Each light in a stacked tower draws its own current from a fixed contact below it. This part takes that current to the light's board.

Datum: module axis at its lower rim; z up, x outward through the contact, y anticlockwise.

- Fixed contact: level 0.8 mm wire along y at x = 16, z = 6.7. It is to be pressed from the inside with 1 to 3 N, after the module has turned 25° clockwise onto it.
- Plastic floor from z = 11.2 to 13, with a slot 1 mm by 3.6 mm (x by y) at its top, centred at x = 15.95.
- Board from z = 57.5 to 59.1, with a 1 mm plated hole at x = 14, y = −1.2.
- Nothing may hang below z = 2.5.
- It must stand unaided until the board is fitted.
- 50 mA; 120,000 a year.

The contact needs a spring and the board needs a conductor, so one 0.8 mm phosphor bronze wire is both. A short spring under the floor would be very stiff. I let the wire rock on the slot's upper edge instead, so that the 44.5 mm up to the board bends too.

The loop stands 0.65 mm further out than the contact allows. With EI at 2,200 N mm², that gives 0.65 × 2,200 / (6.3³/3 + 6.3² × 44.5/4) = 2.7 N, and 2.7 × 6.3 / 0.050 = 340 MPa at the slot.

Below the floor the wire turns back in a U of 1.2 mm radius, so a smooth round flank meets the contact. The U ends 3.9 mm above the rim. Its free end comes up through the same slot and lies on the floor as a 3 mm flag, which holds the wire up before soldering. The riser leans inward to the board's hole and ends 1.2 mm above it. Tin plating helps both ends.

CAD program (CadQuery, mm):

```python
"""Feed wire."""

import math

import cadquery as cq

PLATE_TOP = 13
LED_BOARD_Z = 57.5
BOARD_T = 1.6
WIRE_D = 0.8
BEND_R = 1.2
PRELOAD = 0.65
TAIL = 1.2
LEG_X = 16
TAP_R = 14
LOOP_Z = 4.3
KINK_Z = 17
FLAG_L = 3
LOOP_X = LEG_X - WIRE_D + PRELOAD
FLAG_Z = PLATE_TOP + WIRE_D / 2
LOOP = [(LOOP_X, BEND_R + FLAG_L, FLAG_Z), (LOOP_X, BEND_R, FLAG_Z), (LOOP_X, BEND_R, LOOP_Z),
        (LOOP_X, -BEND_R, LOOP_Z), (LOOP_X, -BEND_R, KINK_Z)]
FEED_WIRE = LOOP + [(TAP_R, -BEND_R, LED_BOARD_Z - 3 * TAIL), (TAP_R, -BEND_R, LED_BOARD_Z + BOARD_T + TAIL)]


def wire_path(corners):
    """The centre line; the two corners of a loop leave no straight between them."""
    points = [cq.Vector(*corner) for corner in corners]
    edges = []
    last = points[0]
    for before, corner, after in zip(points, points[1:], points[2:]):
        back = (before - corner).normalized()
        ahead = (after - corner).normalized()
        setback = BEND_R / math.tan(back.getAngle(ahead) / 2)
        start = corner + back * setback
        end = corner + ahead * setback
        if (start - last).Length > 0.01:
            edges.append(cq.Edge.makeLine(last, start))
        edges.append(cq.Edge.makeTangentArc(start, back * -1, end))
        last = end
    edges.append(cq.Edge.makeLine(last, points[-1]))
    return cq.Wire.assembleEdges(edges)


corners = FEED_WIRE

result = (
    cq.Workplane("XZ", origin=corners[0])
    .circle(WIRE_D / 2)
    .sweep(wire_path(corners))
)
```
